Please design the wheel that carries a 290 kg tracked robot on its rubber track. Measure from the wheel's mid-plane.

- The track's inner face lies 50 mm from the axle's centre. Two rows of guide horns stand on it, each from 14 to 31 mm either side of the middle and 26 mm high.
- The axle has a 25 mm collar out to 39 mm each side. Against it sit two sealed ball bearings, 20 x 47 x 14.
- Outside each bearing, after a gap of 0.5 mm, comes a lip seal 28 x 47 x 5, running on a fixed spacer.
- The frame plates' inner faces are 70 mm out.

When the robot rocks over a ridge, one wheel on each side takes it all: 1.5 kN a wheel. On the rear wheels, where the track turns up, its tension can add 2.8 kN. Expect grit, mud and hose water. We need 360 a year.

The horns decide the form: two rims joined by a thinner hub, with the horns running between them. I turn it in one piece from C45 billet and paint it.

Each rim is 100 mm across and spans 33 to 66 mm from the middle. That leaves 2 mm beside the horns and 4 mm to the frame plate. The hub is 44 mm across, so the horn tips, 24 mm from the axis, clear it by 2 mm. Its 30 mm bore passes the axle's collar and leaves a 7 mm wall.

Each end has one 46.99 mm seat, 20 mm long, for bearing and seal together. The bearing gets a light press fit and stops against a shoulder with a 41 mm bore. The bearings lie under the rims, so the load hardly bends the hub. An 86 mm recess, 7 mm deep, brings each end face back to the mouth of the seal's seat.

The part in CadQuery (millimetres):

```python
"""Road wheel."""

import cadquery as cq

TIGHT = 0.01
WHEEL_R = 50
WHEEL_SEAT = 39
WHEEL_SEAL = (28, 47, 5)
SEAL_GAP = 0.5  # from a lip seal to its bearing, and to the mouth of its bore

WHEEL_FACE = WHEEL_SEAT + 14  # of a 6204
WHEEL_DISH = WHEEL_FACE + WHEEL_SEAL[2] + 2 * SEAL_GAP


def make_road_wheel():
    seat = 23.5 - TIGHT / 2
    return (
        cq.Workplane("XZ")
        .moveTo(15, 0)
        .lineTo(15, WHEEL_SEAT - 1)
        .lineTo(20.5, WHEEL_SEAT - 1)
        .lineTo(20.5, WHEEL_SEAT)
        .lineTo(seat, WHEEL_SEAT)
        .lineTo(seat, WHEEL_DISH - 0.5)
        .lineTo(seat + 0.5, WHEEL_DISH)
        .lineTo(43 - 2, WHEEL_DISH)
        .tangentArcPoint((43, WHEEL_DISH + 2), relative=False)
        .lineTo(43, 66 - 1)
        .lineTo(43 + 1, 66)
        .lineTo(WHEEL_R - 1.5, 66)
        .lineTo(WHEEL_R, 66 - 1.5)
        .lineTo(WHEEL_R, 33)
        .lineTo(22, 33)
        .lineTo(22, 0)
        .close()
        .revolve(360, (0, 0), (0, 1))
        .mirror("XY", union=True)
    )


result = make_road_wheel()
```
